- Guides one end of a magnet rotor that slides and turns inside a long tube, closed at the far end.
- Outside: honed steel tube, 10.0 mm bore.
- Inside: steel journal, 5.96 across, on the same axis. The free length is 5.15, between a collar 9.28 across and, at the other side, either a shaft face 6.9 across or a clip 7 across.
- Side pull of the magnets: up to 22 N. Travel about 100 mm, by hand.
- Gas from the closed end must get past when the tube is pumped down.
- Ultra-high vacuum, no lubricant. Baked at 200 °C, after which it must still run.
- Two in each product: 600 a year.

Running dry in vacuum through a 200 °C bake points to PEEK. It is turned from rod, with the flats and slit milled afterwards.

The ring is 5 mm long, 9.92 mm outside and 6.0 mm inside. That gives 0.08 mm of play in the tube, 0.04 mm on the journal and 0.15 mm endways. The load is light: even if one land between two flats takes all 22 N, its 5.7 x 4.4 mm bear 0.88 MPa.

PEEK grows more than steel when hot. A slit 1.2 mm wide lets the ring close up in the tube instead of jamming.

Three flats, 4.5 mm from the axis, leave gaps up to 0.5 mm high along the tube wall for the gas. The slit lies in the middle of one flat, so the surfaces that run on the tube stay whole. Chamfers of 0.3 mm lead the ring into the bore.

The model, in CadQuery:

```python
"""Carrier bearing."""

import cadquery as cq

EDGE = 0.3
JOURNAL_D = 6
RIDER_D, RIDER_L, RIDER_FLATS, RIDER_FLAT_AT, RIDER_SLIT = 9.92, 5, 3, 4.5, 1.2
OUTWARD = (False, True, False)

bearing = (
    cq.Workplane("XY")
    .circle(RIDER_D / 2)
    .extrude(RIDER_L)
    .edges("%CIRCLE")
    .chamfer(EDGE)
    .faces(">Z")
    .workplane()
    .hole(JOURNAL_D)
)

# vents for the tube's closed end
flats = (
    cq.Workplane("XY")
    .polarArray(RIDER_FLAT_AT, 0, 360, RIDER_FLATS)
    .box(RIDER_D, RIDER_D, RIDER_L, centered=OUTWARD)
)

# takes up growth at bakeout
slit = cq.Workplane("XY").box(RIDER_D, RIDER_SLIT, RIDER_L, centered=OUTWARD)

result = bearing.cut(flats).cut(slit)
```
